The skirt of a robot waitress has a tall egg-shaped opening in its left flank. Your panel closes it. Datum: the floor between the drive wheels, x left, y back, z up.

The opening runs from z 200 to 762 and is 312 mm wide near z 280. Its middle line starts at y -15 and leans back by up to 17 mm toward the top; its very top lies at y -15 again, where the skirt parts. The skirt's wall is 3.5 mm. A coloured strip, 3.7 mm thick, follows the opening's edge and lies flush; its inner edge runs from z 210 to 726 and is 292 mm wide. Strip and panel continue the skirt's surface, whose half width is 215, 179 and 151 mm at z 240, 420 and 680.

Behind the panel, two 3 mm tabs hold four rubber grommets of 6 mm bore in 10 mm holes, with lips 2 mm thick and 11.8 mm across. Their outer faces are at x 154, z 425, y -70 and 30, and at x 132, z 658, y -46 and 6. No screwdriver reaches them. The panel goes on before the skirt. Hands lean on it, and it is wiped daily. 1,000 a year.

A doubly curved cover at 1,000 a year is a job for injection moulding, in white ABS with a 3 mm wall.

Since no screw can be driven, four hollow pegs push straight into the grommets. They are 6.5 mm thick for a tight hold in the 6 mm bores, with a tapered tip to find them. The boss behind each peg ends on the grommet's lip, so the panel doesn't rattle. A plain boss couldn't be trusted under a leaning hand: it is 8.5 mm thick and the tab's hole 10 mm, so only the lip's soft rim, 0.9 mm wide, would keep boss and grommet from being pushed through. So each boss has four ribs, 16 mm across and level with its end, which reach 3 mm past the hole's edge. The lip can give by no more than its 2 mm before the tab stops them. For draft they taper from just under 1.8 mm at the wall, 60% of its thickness, to 1.5 mm at their ends.

Pegs alone could be pulled out. So the panel's edge steps down into a ledge that runs on about 7 mm behind the skirt. Once the skirt is on, the panel can't leave.

The ledge lies 3.8 mm under the skin. That passes the skirt's 3.5 mm wall with 0.3 mm to spare, and gives the strip its bed with 0.1 mm left for bonding film. The ledge is 2.2 mm thick. All pegs point the same way, inward, so the piece leaves the mould without slides.

The part in build123d (millimetres):

```python
"""Left side panel. Pushed on from outside; its sunk ledge carries the strip, and reaches behind the skirt, which locks it in."""

import math
from build123d import *

WALL = 3
SKIRT_WALL = 3.5
BOSS_D = 8.5
PILOT_D = 3.1
BELL = [(70, 262, -280, 283), (112, 254, -277, 276), (145, 242, -274, 265), (180, 231, -270, 253), (240, 215, -262, 233), (300, 202, -253, 217),
        (420, 179, -236, 189), (560, 162, -208, 165), (680, 151, -181, 147), (760, 141, -163, 131), (850, 125, -141, 107)]
BELL_MID = -15  # its widest line, where the skirt parts
LOOP = [(762, 0, 726, 0), (755, 35, 720, 30), (727, 67, 696, 59), (679, 93, 654, 84), (599, 116, 585, 107), (507, 134, 505, 123), (402, 147, 401, 137),
        (310, 156, 310, 146), (255, 156, 258, 146), (223, 145, 230, 137), (207, 122, 216, 117), (201, 88, 211, 85), (200, 45, 210, 44), (200, 0, 210, 0)]
LOOP_LEAN = 19  # backward, from its bottom to its top
DECK_T = 3
PEG_D = 6.5
GROMMET_LIP = 2
PEG_RIB = (1.5, 16, 0.5)  # round a peg's boss: thickness at its end, size across the boss, draft
TOP_SIDE, SPIDER_SIDE = (154, 425, 100), (132, 658, 52)
MAST_Y = -20
UP = Vector(0, 0, 1)


def between(rows, at):
    """The row at `at` on smooth curves through rows, whose first column rises."""
    def slope(k):
        if k in (0, len(rows) - 1):
            a, b = (rows[0], rows[1]) if k == 0 else (rows[-2], rows[-1])
            return [(q - p) / (b[0] - a[0]) for p, q in zip(a, b)]
        h, g = rows[k][0] - rows[k - 1][0], rows[k + 1][0] - rows[k][0]
        return [((b - a) * g / h + (c - b) * h / g) / (g + h) for a, b, c in zip(*rows[k - 1:k + 2])]

    k = min(max(sum(r[0] <= at for r in rows) - 1, 0), len(rows) - 2)
    h = rows[k + 1][0] - rows[k][0]
    t = (at - rows[k][0]) / h
    return [(1 + 2 * t) * (1 - t) ** 2 * a + t * (1 - t) ** 2 * h * p + t * t * (3 - 2 * t) * b + t * t * (t - 1) * h * q for a, b, p, q in zip(rows[k], rows[k + 1], slope(k), slope(k + 1))]


def finer(ring):
    """The same ring with a point between each two."""
    return [q for k, p in enumerate(ring) for q in (p, ((p + ring[(k + 1) % len(ring)]) * 9 - ring[k - 1] - ring[(k + 2) % len(ring)]) / 16)]


def centre(ring):
    return sum(ring, Vector()) / len(ring)


def stepped(ring, inward, up=0.0):
    """A ring that runs anticlockwise, moved inward as seen from above, and up."""
    ways = [(ring[(k + 1) % len(ring)] - p) / (ring[(k + 1) % len(ring)] - p).length ** 2 + (p - ring[k - 1]) / (p - ring[k - 1]).length ** 2 for k, p in enumerate(ring)]
    return [p + UP.cross(way).normalized() * inward + UP * up for p, way in zip(ring, ways)]


def flattened(ring):
    middle = centre(ring)
    normal = sum(((a - middle).cross(b - middle) for a, b in zip(ring, ring[1:] + ring[:1])), Vector()).normalized()
    return [p - normal * (p - middle).dot(normal) for p in ring]


def outline(ring):
    return Wire([Edge.make_spline(ring, periodic=True, parameters=list(range(len(ring) + 1)))])


def lofted(*runs, hollow=False):
    """A solid through skins and single rings, ruled from each to the next. Hollow: the last leads back to the first; else both ends are flat."""
    runs = [[run] if isinstance(run[0], Vector) else list(run) for run in runs]
    if not hollow:
        runs[0][0], runs[-1][-1] = flattened(runs[0][0]), flattened(runs[-1][-1])
    steps = [[a[-1], b[0]] for a, b in zip(runs, runs[1:] + runs[:hollow]) if a[-1] is not b[0]]
    faces = [face for run in runs + steps if len(run) > 1 for face in Shell.make_loft([outline(ring) for ring in run], ruled=len(run) == 2).faces()]
    return Solid(Shell(faces + ([] if hollow else [Face(outline(runs[0][0])), Face(outline(runs[-1][-1]))])))


def shrunk(ring, share, toward=None):
    toward = centre(ring) if toward is None else toward
    return [toward + (p - toward) * share for p in ring]


def meets(shape, start, way):
    """Where a line from start first meets shape, and the shape's normal there."""
    start, way = Vector(start), Vector(way)
    hits = [hit for face in shape.faces() for hit in face.find_intersection_points(Axis(start, way)) if (hit[0] - start).dot(way) > 0]
    return min(hits, key=lambda hit: (hit[0] - start).length)


def cone(start, way, d, length, draft=0.6):
    """A drafted pin that widens from d at start."""
    return Solid.make_cone(d / 2, d / 2 + length * math.tan(math.radians(draft)), length, Plane(Vector(start), z_dir=Vector(way)))


def rod(start, way, d, length):
    return Solid.make_cylinder(d / 2, length, Plane(Vector(start), z_dir=Vector(way)))


def boss(shell, start, way, d=BOSS_D, sink=1.2):
    """A boss from its free end at start into the wall of shell."""
    point, normal = meets(shell, start, way)
    normal = normal if normal.dot(Vector(way)) > 0 else -normal
    return cone(start, way, d, (point - Vector(start)).length + 3 * d).split(Plane(point + normal * sink, z_dir=normal), Keep.BOTTOM)


def pilot(shell, start, way, deepest=30):
    """A boss's blind hole, down to the wall."""
    return rod(start, way, PILOT_D, min((meets(shell, start, way)[0] - Vector(start)).length - 1.5, deepest))


def boss_ribs(shell, start, way):
    """Four ribs round a boss, level with its free end; wider than the tab's hole, so that the tab stops them."""
    thick, across, draft = PEG_RIB
    with BuildPart() as cross:
        for size in ((across + 2, thick), (thick, across + 2)):
            with BuildSketch(Plane(Vector(start), z_dir=Vector(way))):
                Rectangle(*size)
            extrude(amount=40, taper=-draft)
    return cross.part & boss(shell, start, way, across)


def add_pegs(shell, spots, way):
    """Hollow pegs for the grommets in tabs whose outer faces lie at spots; a ribbed boss ends on each grommet's lip."""
    way, long, lead = Vector(way), DECK_T + GROMMET_LIP, 2
    add([boss(shell, p + way * GROMMET_LIP, way) for p in spots])
    add([boss_ribs(shell, p + way * GROMMET_LIP, way) for p in spots])
    add([cone(p - way * long, way, PEG_D, long + GROMMET_LIP, 0.5) for p in spots])
    add([Solid.make_cone(PEG_D / 2 - 0.7, PEG_D / 2, lead, Plane(p - way * (long + lead), z_dir=way)) for p in spots])
    add([pilot(shell, p - way * (long + lead), way) for p in spots], mode=Mode.SUBTRACT)


def on_flank(p):
    """A point of the left flank, in the flank's frame: x is the robot's y, y its height, z its x."""
    _, half, front, back = between(BELL, p.Y)
    return Vector(p.X, p.Y, half * math.sqrt(1 - ((p.X - BELL_MID) / ((front if p.X < BELL_MID else back) - BELL_MID)) ** 2))


def loop_edge(inner):
    half = [(row[2:] if inner else row[:2]) for row in LOOP]
    share = lambda z: (z - LOOP[-1][0]) / (LOOP[0][0] - LOOP[-1][0])
    mid = lambda z: BELL_MID + LOOP_LEAN * (share(z) - share(z) ** 60)  # its very top lies on the skirt's parting
    return finer([Vector(mid(z) - reach, z) for z, reach in half] + [Vector(mid(z) + reach, z) for z, reach in half[-2:0:-1]])


def flank(ring, depth=0.0):
    """A ring laid on the flank, depth under the skin."""
    def sunk(p):
        q = on_flank(p)
        normal = (on_flank(p + Vector(1, 0)) - on_flank(p - Vector(1, 0))).cross(on_flank(p + Vector(0, 1)) - on_flank(p - Vector(0, 1))).normalized()
        return q - UP * (depth / normal.Z)
    return [sunk(p) for p in ring]


PANEL_SHARES, LEDGE = (1, 0.8, 0.6, 0.4, 0.2, 0.03), SKIRT_WALL + 0.3
PANEL_PEGS = [Vector(MAST_Y + k * pitch / 2, z, x) for x, z, pitch in (TOP_SIDE, SPIDER_SIDE) for k in (-1, 1)]


def panel_skin(depth, inward=0.0):
    return [flank(shrunk(stepped(loop_edge(True), inward), k), depth) for k in PANEL_SHARES]


def panel_ledge(inward, depth):
    return [flank([p + (q - p) * t for p, q in zip(stepped(loop_edge(True), inward), stepped(loop_edge(False), -7))], depth) for t in (0, 0.5, 1)]


shell = lofted(panel_skin(0, 0.3)[::-1], panel_ledge(0.15, LEDGE), panel_ledge(2.9, LEDGE + 2.2)[::-1], panel_skin(WALL, 3.1))
with BuildPart() as panel:
    add(shell)
    add_pegs(shell, PANEL_PEGS, UP)

result = panel.part
```
